In a camera's pan and tilt drives, a stepper motor turns a worm inside an aluminium case. This part joins motor to case. All positions are from the worm's axis, seen from the case side.

- Motor: NEMA 17, 42 mm square; pilot 22 × 2 mm; four M3 threads, 4.5 deep, on a 31 mm square
- Case: a 22 mm bore with a 10 × 22 × 6 ball bearing, whose outer ring lies 1.5 mm inside the case's face and must be held there; a shim behind the worm's other bearing, nominally 0.3 mm, is picked at assembly to take up the end play
- Two M4 screws come through the case at (0,17) and (−7,−16)
- The motor's 5 mm shaft passes through into the worm, whose 10 mm journal ends flush with the bearing
- Worm thrust in a shock: 22.5 N m on a 30 mm pitch radius, or 750 N, trying to push the part off
- Motor torque up to 1.35 N m
- 200 a year

The motor covers the whole face, so no screw head can sit on that side. The plate therefore goes onto the motor first, with countersunk M3 screws from the case side, and the case's M4 screws then pull on threads in the plate.

It is 40 × 42 × 5 mm, milled from C45. Steel bends a third as much as aluminium under the worm's thrust, and gives the 5 mm long threads a better life. Taken as a point load between the two screws, 750 N makes about 750 × 33 / 4 = 6.2 N m. Across the bored middle that is some 80 MPa.

A 21.97 mm spigot, 1.5 mm high, enters the case's bore and bears on the bearing's outer ring. Behind it, a bored 22 mm seat, 2.5 mm deep, centres the motor's pilot, so motor and worm stay in line. The 18.5 mm hole clears the shaft.

The model, in FreeCAD:

```python
"""Motor plate. Is screwed to a NEMA 17 face; its spigot bears on the outer ring of the worm's bearing. Z runs from the motor to the case."""

import FreeCAD as App
import Part
from FreeCAD import Vector

CLEAR = {2.5: 2.9, 3: 3.4, 4: 4.5, 5: 5.5, 6: 6.6, 8: 9}
BEARING_SIZES = {"6204": (20, 47, 14), "6900": (10, 22, 6), "32005": (25, 47, 15)}
WORM_BEARING_Y = (-25, 21.5)
WORM_CASE_Y = (-27, 29)
NEMA17_HOLES = 31
MOTOR_PLATE_T = 5
MOTOR_PLATE_SCREWS = [(0, -17), (-7, 16)]


def corners(width, length, about=(0, 0)):
    return [(about[0] + u * width / 2, about[1] + v * length / 2) for u in (-1, 1) for v in (-1, 1)]


def span(size, middle=0):
    return (middle - size / 2, middle + size / 2)


def block(x, y, z, r):
    box = Part.makeBox(x[1] - x[0], y[1] - y[0], z[1] - z[0], Vector(x[0], y[0], z[0]))
    upright = [e for e in box.Edges if e.BoundBox.ZLength > (z[1] - z[0]) / 2]
    return box.makeFillet(r, upright)


def boss(d, between):
    return Part.makeCylinder(d / 2, between[1] - between[0], Vector(0, 0, between[0]))


def holes(d, between, at=((0, 0),)):
    return [boss(d, between).translated(Vector(u, v, 0)) for u, v in at]


def turned(profile):
    """Revolves (diameter, z) about Z."""
    points = [Vector(d / 2, 0, z) for d, z in profile]
    face = Part.Face(Part.makePolygon(points + points[:1]))
    return face.revolve(Vector(0, 0, 0), Vector(0, 0, 1), 360)


def countersunk(m, top, at, depth):
    """Holes for ISO 10642 screws, down from a height."""
    tool = turned([(0, 0), (2.24 * m + 0.2, 0), (CLEAR[m], (CLEAR[m] - 2.24 * m - 0.2) / 2), (CLEAR[m], -depth), (0, -depth)])
    return [tool.translated(Vector(u, v, top)) for u, v in at]


STEPPER_SCREWS = corners(NEMA17_HOLES, NEMA17_HOLES)

part = block(span(40), span(42), (0, MOTOR_PLATE_T), 3)
part = part.fuse(boss(21.97, (MOTOR_PLATE_T, MOTOR_PLATE_T + WORM_CASE_Y[1] - WORM_BEARING_Y[1] - BEARING_SIZES["6900"][2])))
part = part.cut(holes(18.5, (0, 10)))
part = part.cut(holes(22, (0, 2.5)))  # H7, for the NEMA 17 pilot
part = part.cut(countersunk(3, MOTOR_PLATE_T, STEPPER_SCREWS, MOTOR_PLATE_T))
part = part.cut(holes(4, (0, MOTOR_PLATE_T), [(u, -v) for u, v in MOTOR_PLATE_SCREWS]))

result = part.removeSplitter()
Part.show(result)
```
